In a throttle's angle sensor, a plastic rotor is driven by a flat on the shaft with a little clearance. This spring must always push the rotor against the same side of that flat, and park the rotor on its stop when the sensor is off the engine. The wiper's friction is under 1 Nmm. The rotor turns 85 degrees.

All heights are from the mounting pad. The spring sits in a well of 8.2 mm radius, round a hub of 6 mm radius. The well's floor is at −4.5 mm and the rotor's disc begins at 3 mm. The floor is 1.5 mm thick and the disc 2 mm, and either may be pierced to take an end. It sees −40 to 120 °C and constant vibration. Yearly need: 100,000.

The torque only has to beat 1 Nmm of friction with a good margin, so fine wire does: 0.6 mm, in 301 stainless. At a mean radius of 7.2 mm and 4.75 coils the rate is 190,000 × 0.6⁴ / (64 × 14.4 × 4.75) = 5.6 Nmm per radian. Wound 100 degrees at the shut position, it gives about 10 Nmm, and 18 Nmm at full travel.

The model shows the spring in place at the shut position, already wound 100 degrees. Coiled to that shape, it would give no torque there. It must be made with 100 degrees less: 4.75 − 100 / 360 = 4.47 coils, at a mean radius of 7.2 × 4.75 / 4.47 = 7.65 mm. Free, it still goes into the well, with 0.25 mm outside.

At the shut position the coil fills the well without touching it, with 0.7 mm outside. It shrinks as the throttle opens, to about 6.55 mm inside, and still clears the hub. A 1 mm pitch leaves 0.4 mm between coils.

Each end bends on a 1.2 mm radius into a straight 2 mm tang along the axis, one down through the floor and one up into the disc. Such ends need no hooks: the rotor goes on over its tang and is turned to wind the spring.

The model, in CadQuery:

```python
"""Rotor spring. Takes up the backlash on the shaft's flat, and parks a loose sensor's rotor on its stop.

Drawn as fitted at the shut position, already wound 100 degrees; not its free shape.
"""

import cadquery as cq

Z = cq.Vector(0, 0, 1)
WELL_Z = -4.5
ROTOR_WIRE = 0.6
ROTOR_COIL = 7.2
ROTOR_PITCH = 1
ROTOR_COILS = 4.75
ROTOR_BEND = 1.2
ROTOR_TANG = 2


def rotor_tangs():
    """The tips of the rotor spring's tangs, in the housing and in the rotor."""
    turn = cq.Location((0, 0, 0), (0, 0, 1), 360 * ROTOR_COILS)
    top = cq.Location((ROTOR_COIL, ROTOR_BEND, WELL_Z + ROTOR_PITCH * ROTOR_COILS + 2 * ROTOR_BEND + ROTOR_TANG))
    return (cq.Vector(ROTOR_COIL, -ROTOR_BEND, WELL_Z - ROTOR_TANG),
            cq.Vector(*(turn * top).toTuple()[0]))


coil = cq.Wire.makeHelix(
    ROTOR_PITCH, ROTOR_PITCH * ROTOR_COILS, ROTOR_COIL, center=cq.Vector(0, 0, WELL_Z + ROTOR_BEND)
).Edges()[0]

bends, tangs = [], []
for end, (tip, way) in enumerate(zip(rotor_tangs(), (-1, 1))):
    start = coil.positionAt(end)
    corner = tip - Z * (way * ROTOR_TANG)
    bend = cq.Edge.makeTangentArc(start, coil.tangentAt(end) * way, corner)
    out = bend.tangentAt(1)
    tang_end = corner + out * ROTOR_TANG
    if way < 0:
        # the path runs from the housing's tang up to the rotor's
        bends.append(cq.Edge.makeTangentArc(corner, out * -1, start))
        tangs.append(cq.Edge.makeLine(tang_end, corner))
    else:
        bends.append(bend)
        tangs.append(cq.Edge.makeLine(corner, tang_end))

path = cq.Wire.assembleEdges([tangs[0], bends[0], coil, bends[1], tangs[1]])

result = (
    cq.Workplane(cq.Plane(origin=tang_end, normal=out))
    .circle(ROTOR_WIRE / 2)
    .sweep(cq.Workplane(obj=path), transition="transformed")
)
```
